An inductive switch under a sliding gripper jaw must signal either the open or the closed position, and the user sets the switching point with a hexagon key from the jaw's outer end. The target for it, 2,400 a year, moves in a groove in the jaw's underside, 9.6 mm wide with 2.2 mm corner radii, between heights of 44.4 and 50.6 mm above the mounting face; it slides on an M2.5 cap screw at 47.55 mm height, with a 4.5 mm head, and a spring 4 mm across presses it against that head. Below the jaw the housing has a floor at 44.2 mm with a channel 6.6 mm wide down to 43 mm, and the switch looks up through a 6.5 mm window from 42.5 mm, while the jaw travels 8 mm.

The switch needs a piece of steel close to its face in one position and gone in the other. I mill the cam from free-cutting steel, which an inductive switch senses well, and blacken it.

The body is 9.4 mm wide and 5.9 mm high, so it slides in the groove without turning. Its corners are chamfered 1 mm to clear the rounded end of the groove. A 6 mm wide lug reaches down into the channel to 43.3 mm, which leaves 0.8 mm to the switch and 0.3 mm to the channel's floor.

Cam and lug are both 6 mm long, less than the jaw's 8 mm travel, so the lug can leave the window. A 4.7 mm counterbore from one end leaves a 1.2 mm web. It takes the spring, or the screw's head when the cam is turned end for end, and that reversal shifts the lug to signal the other position.

The part in OpenSCAD (millimetres):

```openscad
// Switch cam. Along z, about the axis of its M2.5 cap screw; y points up, and
// y = 0 lies 47.55 mm above the mounting face. Its seat, at the -z end, takes
// the spring; turned end for end it takes the head, and signals the other
// position.

$fn = 96;

CLEAR = 2.9;  // M2.5
CAM_Z = 47.55;
CAM_L = 6;
CAM_W = 9.4;
CAM_H = 5.9;
CAM_CORNER = 1;  // chamfers that clear the groove's round corners
LUG_W = 6;
LUG_Z = 43.3;
CAM_SEAT_D = 4.7;
CAM_WEB = 1.2;
eps = 0.01;

module body() {
    hull() {
        cube([CAM_W - 2 * CAM_CORNER, CAM_H, CAM_L], center = true);
        cube([CAM_W, CAM_H, CAM_L - 2 * CAM_CORNER], center = true);
    }
}

module lug() {
    height = CAM_Z - LUG_Z;
    translate([-LUG_W / 2, -height, -CAM_L / 2])
        cube([LUG_W, height, CAM_L]);
}

module screw_hole() {
    cylinder(d = CLEAR, h = CAM_L + 2 * eps, center = true);
    translate([0, 0, -CAM_L / 2 - eps])
        cylinder(d = CAM_SEAT_D, h = CAM_L - CAM_WEB + eps);
}

module cam() {
    difference() {
        union() {
            body();
            lug();
        }
        screw_hole();
    }
}

cam();
```
